A crossed roller bearing is filled through a 6 mm radial hole in its one-piece outer ring. Your piece closes that hole and completes the raceway across it.

Measure outward from the bearing's axis. The ring's bore is at 21.1 mm and its outside at 31 mm. Rollers of 4 mm run with their centres at 20.6 mm, in a 90° vee with a relief groove 1 mm wide at the root. A 2 mm spring pin, parallel to the bearing's axis, crosses the hole at 28.5 mm and holds the piece. A 1 mm dimple in the ring's outside, 4.2 mm round the ring from the hole's centre, is there to show which way round the piece was ground. Each roller may press on it with 430 N as it passes. It must not form a step in the track, let grease out, or stand proud of the ring. Yearly need: 3,000.

Rollers cross this piece, so it has to be as hard as the ring: 100Cr6, turned, hardened and ground round to 5.98 mm, a close sliding fit in the 6 mm hole. It is set with sealant to keep the grease in.

No separate machining would make its vee meet the ring's without a step. The piece is therefore pinned in its own ring, and the raceway is ground across both; from then on the two stay a pair. The 1 mm relief groove continues through it.

The piece comes out again to let the rollers in, and its pin would also take it half a turn round, where its vee may form a step with the ring's. So its outer end has a second dimple, 0.8 mm wide, 0.3 mm deep and 2 mm off centre, square to the cross hole. This one points to the ring's dimple at grinding and again at assembly.

It runs from 21.1 to 30.7 mm, so its outer end lies 0.3 mm below the ring's surface. In its centre the outer end has a shallow 2.5 mm dimple. The 2 mm cross hole at 28.5 mm leaves 0.7 mm of steel between pin and dimple and about 4 mm between pin and raceway.

The model, in FreeCAD:

```python
"""Filler plug 42."""

import math
import FreeCAD as App
import Part
from FreeCAD import Vector

EDGE = 0.3  # edge break and lead-in
SLIP = 0.02  # play of a pilot in its bore; it comes off the pilot
DRILL_POINT = 140
ROLLER_GAP = 1  # between the lands of the two races
PRELOAD = 0.004  # each bearing is measured, and filled with the grade of roller that is this much too thick for it
RELIEF = 1  # width of the groove in the root of a raceway
PIN = 2


class Race:
    """A cross roller bearing, filled through a plug in its one-piece outer race."""

    def __init__(self, pitch_d, roller, outside, plug_d, pin_circle):
        self.pitch_d = pitch_d
        self.roller = roller
        self.outside = outside
        self.plug_d = plug_d
        self.pin_circle = pin_circle

    @property
    def reach(self):
        """From the middle of a roller to the root of either raceway."""
        return (self.roller - PRELOAD) / math.sqrt(2)


def half_section(*corners):
    """The half section of a turned piece, from its corners: diameter, z."""
    points = [Vector(d / 2, 0, z) for d, z in corners]
    return Part.Face(Part.makePolygon(points + points[:1]))


def point_length(d):
    return d / 2 / math.tan(math.radians(DRILL_POINT / 2))


PLUG_SUNK, PLUG_DIMPLE = 0.3, 2.5
PLUG_MARK, PLUG_MARK_DEPTH, PLUG_MARK_OFF = 0.8, 0.3, 2  # a second dimple, off centre toward the ring's, shows which way round the plug was ground


def plug_profile(race):
    """The plug's own z runs outward along its axis from the middle of the bearing."""
    d, start, end = race.plug_d - SLIP, (race.pitch_d + ROLLER_GAP) / 2, race.outside / 2 - PLUG_SUNK
    return [(0, start), (d, start), (d, end - EDGE), (d - 2 * EDGE, end), (PLUG_DIMPLE, end), (0, end - point_length(PLUG_DIMPLE))]


def turned(*corners):
    return half_section(*corners).revolve(Vector(0, 0, 0), Vector(0, 0, 1), 360)


race = Race(pitch_d=41.2, roller=4, outside=62, plug_d=6, pin_circle=57)

part = turned(*plug_profile(race))

# the raceway, drawn on the far side of the bearing to keep its seam out of the plug
middle, root = race.pitch_d / 2, race.pitch_d / 2 + race.reach
outline = [
    (-race.reach, middle),
    (-RELIEF / 2, root - RELIEF / 2),
    (-RELIEF / 2, root),
    (RELIEF / 2, root),
    (RELIEF / 2, root - RELIEF / 2),
    (race.reach, middle),
]
points = [Vector(x, 0, -r) for x, r in outline]
vee = Part.Face(Part.makePolygon(points + points[:1]))
part = part.cut(vee.revolve(Vector(0, 0, 0), Vector(1, 0, 0), 360))

pin = Part.makeCylinder(PIN / 2, race.plug_d, Vector(-race.plug_d / 2, 0, race.pin_circle / 2), Vector(1, 0, 0))
part = part.cut(pin)

mark = turned((0, 0.1), (PLUG_MARK, 0.1), (PLUG_MARK, point_length(PLUG_MARK) - PLUG_MARK_DEPTH), (0, -PLUG_MARK_DEPTH))
part = part.cut(mark.translated(Vector(0, PLUG_MARK_OFF, race.outside / 2 - PLUG_SUNK)))

result = part
Part.show(result)
```
